Close the back of a lute's wooden frame with a tight membrane that answers the front one when a string is struck.

Datum: the middle of the frame, in the plane of its back rim. The rim measures 198 × 217 mm over the crests of its four bowed sides. Its outer edge is rounded by 3 mm, and inside that lies a flat land about 17 mm wide. From the rim the walls swell outward with a 110 mm radius, to 222 × 241 mm at mid-depth. There, 50 mm from the rim, each side is bowed in plan with a 345 mm radius; the sides meet in sharp corners.

The frame can stand a steady inward pull of 8 N per millimetre of edge. Rooms vary from dry winter heat to humid summer. Membrane stock is sold in pieces up to 330 mm square. No edge may lift where a leather arm cover rubs on the rim. 100 a year.

Natural skin would slacken and tighten with the seasons, so I take polyester film, 0.35 mm thick. Stretched 0.3 % both ways, it carries 4,000 × 0.003/(1 − 0.38) = 19 MPa, which is 6.8 N/mm at the edge. Film of 0.45 mm at the same stretch would pull 8.7 N/mm, too much for the frame.

It is stretched on the frame itself, over the glued rim, so it takes the rim's exact shape without a mould. The 17 mm land alone holds the pull at 6.8/17 = 0.4 MPa in the glue.

Once that has set, the film is trimmed, and a 15 mm margin is warmed and glued down the swelling wall. The free edge then lies on the side, away from the rim where the cover rubs. A 300 mm square is enough for the margin, with at least 25 mm beyond it for the clamps.

Flat film cannot run unbroken round the four corners. The margin reaches 16 mm past the rim, the wall beneath it swells only 6 mm, and the sides turn 58° at each corner, so the free edge would have 2 × (16 − 6) × tan 29° = 11 mm too much there. Warming cannot shrink that away, and a pleat would lift. So once the film is trimmed, and before the margin is warmed, a V is cut out of the margin at each corner. It takes 5.5 mm of the free edge on either side of the corner, and has its point at the foot of the rim's rounding. The cut edges are glued down side by side, right to the point, for the arm cover lies over two of these corners. The model shows the film as fitted, with each V closed to a seam 0.2 mm wide.

The model, in CadQuery:

```python
"""Back skin."""

from math import sqrt
import cadquery as cq

GLUE = 0.05
HALF_WIDE, HALF_LONG, PLAN_R, BARREL_R, RIM_R = 111, 120.5, 345, 110, 3
DEEP = 100
BACK_SKIN = 0.35
WRAP = 15
V_POINT = 2  # from the back rim, at the foot of its rounding
SEAM = 0.2  # between the cut edges of a corner's V, once they are glued down


def sag(radius, half):
    return radius - sqrt(radius**2 - half**2)


def ring(reach, t, top):
    """A stave's face, t proud, carried all round its plan arc, from the back rim up to y = top.

    The stave's crest is at z = reach.
    """

    def belly(y):
        return (y, PLAN_R + t - sag(BARREL_R + t, DEEP / 2 - y))

    # the rim's rounding: height of its centre, and where it runs into the belly
    rim = PLAN_R - RIM_R - sag(BARREL_R - RIM_R, DEEP / 2 - RIM_R)
    start = DEEP / 2 - (DEEP / 2 - RIM_R) * (BARREL_R + t) / (BARREL_R - RIM_R)

    centre = (0, 0, reach - PLAN_R)
    return (
        cq.Workplane(cq.Plane(origin=centre, xDir=(0, 1, 0), normal=(-1, 0, 0)))
        .moveTo(-t, 0)
        .lineTo(top, 0)
        .lineTo(*belly(top))
        .threePointArc(belly((start + top) / 2), belly(start))
        .tangentArcPoint((-t, rim), relative=False)
        .close()
        .revolve(360, (0, 0, 0), (1, 0, 0))
    )


def barrel(t, top):
    """All that lies within the four staves' rings."""
    body = ring(HALF_LONG, t, top)
    for k, reach in enumerate([HALF_WIDE, HALF_LONG, HALF_WIDE], start=1):
        body = body.intersect(ring(reach, t, top).rotate((0, 0, 0), (0, 1, 0), 90 * k))
    return body


t = BACK_SKIN

# the hollow runs on past the skin's open edge
result = barrel(GLUE + t, WRAP).cut(barrel(GLUE, 2 * WRAP))

# the margin is parted at each corner, along the mitre of the two staves
for x in (1, -1):
    for z in (1, -1):
        mitre = cq.Plane(
            origin=(x * (HALF_WIDE - PLAN_R) / 2, V_POINT, z * (HALF_LONG - PLAN_R) / 2),
            xDir=(x * (PLAN_R - HALF_LONG), 0, z * (PLAN_R - HALF_WIDE)),
            normal=(0, 1, 0),
        )
        result = result.cut(cq.Workplane(mitre).center(PLAN_R, 0).rect(PLAN_R, SEAM).extrude(WRAP))
```
